- Drives a small lathe's spindle from a motor of 0.094 N m at 6,100 rpm.
- One V-belt, 5 wide and 3 high with 40 degree flanks, is moved by hand between two speeds: about 2.2 to 1 and 3.7 to 1. It must fit both with the motor at the same distance.
- Datum: the motor's face. The spindle pulley, 86 mm to the side, has a groove of 64 mm outside diameter at 8.5 mm from that plane (fast) and one of 71 mm at 21.3 mm (slow).
- Motor shaft: 8 mm, ending 25.3 mm from the face. A flat 0.6 mm deep runs from 7.3 mm to its end.
- A boss on the motor stands 2 mm out from the face.
- 200 a year.

Two conditions fix the two diameters: the ratio and an equal belt length. With 30.5 mm against 64, the belt's outside measures 2 x 86 + π/2 x 94.5 + 33.5²/344 = 323.7 mm. With 21 mm against 71 it comes to 323.8 mm. The same belt therefore fits both pairs.

Each groove is 4 mm deep for a 3 mm belt, so the belt never touches the floor and is free to grip on its flanks. Both grooves open at 32 degrees, 8 less than the straight belt's flanks: a belt bent this tightly narrows at its back and swells at its inner side, so in a 40 degree groove it would bear on its lower edges only and wear there. The grooves are 5 mm wide at the outside, which makes their floors 2.7 mm wide. Under the small groove 2.5 mm of metal remain round the 8.02 mm bore.

The 10-32 set screw needs solid metal. It stands 14 mm from the motor's face, on the land between the step and the large groove, and meets the shaft's flat.

Belt pull is only about 10 N at the small groove, so 6061 aluminium is enough. Grooves and bore are turned in one chucking to run true. The rear end stays 2 mm clear of the motor's boss.

The model, in build123d:

```python
"""Motor pulley. Its axis is z, which runs toward the motor; the motor's face is at z = 105."""

import math
from build123d import *

LEFT = (-1, 0, 0)
FROM_TOP = (Align.CENTER, Align.CENTER, Align.MAX)
EDGE = 0.3  # broken edges and lead-ins
THREAD = {"2-56": (2.18, 0.454, 1.75), "5-40": (3.18, 0.635, 2.55), "6-32": (3.51, 0.794, 2.7), "8-32": (4.17, 0.794, 3.4),
          "10-32": (4.83, 0.794, 4.05), "1/4-20": (6.35, 1.27, 5.1), "3/8-24": (9.53, 1.058, 8.5), "3/4-16": (19.05, 1.588, 17.5)}
TAP_LEAD = 3  # pitches of drilled hole under a blind thread
BELT_W = 5
GROOVE_ANGLE = 32  # the belt's own 40 degrees shrink when it is bent this tightly
GROOVE_DEEP = 4
PULLEY_STEP = 88
PULLEY_END = 101
PULLEY_SET = 91
GROOVES = (83.7, 96.5)
MOTOR_PULLEY_D, MOTOR_PULLEY_FRONT = (21, 30.5), 79.7  # both pairs of grooves take the same belt
MOTOR_SHAFT = 8


def facing(point, way, across=None):
    """A place whose z axis points that way."""
    return Location(Plane(point, x_dir=across, z_dir=way))


def sink(d, depth, lead_in=0):
    """A flat-bottomed hole from each active location, with a chamfered mouth."""
    Cylinder(d / 2, depth, align=FROM_TOP, mode=Mode.SUBTRACT)
    if lead_in:
        Cone(d / 2, d / 2 + lead_in, lead_in, align=FROM_TOP, mode=Mode.SUBTRACT)


def tap(size, depth, through=False):
    """A tapped hole from each active location; a blind one is drilled on under its thread."""
    d, pitch, drill = THREAD[size]
    sink(d, depth)
    if not through:
        sink(drill, depth + TAP_LEAD * pitch)


def outline(points, plane=Plane.XY):
    with BuildSketch(plane) as sketch:
        with BuildLine():
            Polyline(*points, close=True)
        make_face()
    return sketch.sketch


def half_section(points):
    """The section of a turned piece, from (diameter, z) points."""
    return outline([(d / 2, z) for d, z in points], Plane.XZ)


GROOVE_FLOOR = BELT_W - 2 * GROOVE_DEEP * math.tan(math.radians(GROOVE_ANGLE / 2))


def belt_groove(d, z):
    return [(d, z - BELT_W / 2), (d - 2 * GROOVE_DEEP, z - GROOVE_FLOOR / 2), (d - 2 * GROOVE_DEEP, z + GROOVE_FLOOR / 2), (d, z + BELT_W / 2)]


def pulley_rim(diameters, front):
    first, second = diameters
    return [(first - 2 * EDGE, front), (first, front + EDGE), *belt_groove(first, GROOVES[0]), (first, PULLEY_STEP),
            (second, PULLEY_STEP), *belt_groove(second, GROOVES[1]), (second, PULLEY_END - EDGE), (second - 2 * EDGE, PULLEY_END)]


bore = MOTOR_SHAFT + 0.02
inside = [(bore + 2 * EDGE, PULLEY_END), (bore, PULLEY_END - EDGE), (bore, MOTOR_PULLEY_FRONT)]
with BuildPart() as pulley:
    revolve(half_section(pulley_rim(MOTOR_PULLEY_D, MOTOR_PULLEY_FRONT) + inside), Axis.Z)
    with Locations(facing((-MOTOR_PULLEY_D[1] / 2, 0, PULLEY_SET), LEFT)):
        tap("10-32", MOTOR_PULLEY_D[1] / 2, through=True)

result = pulley.part
```
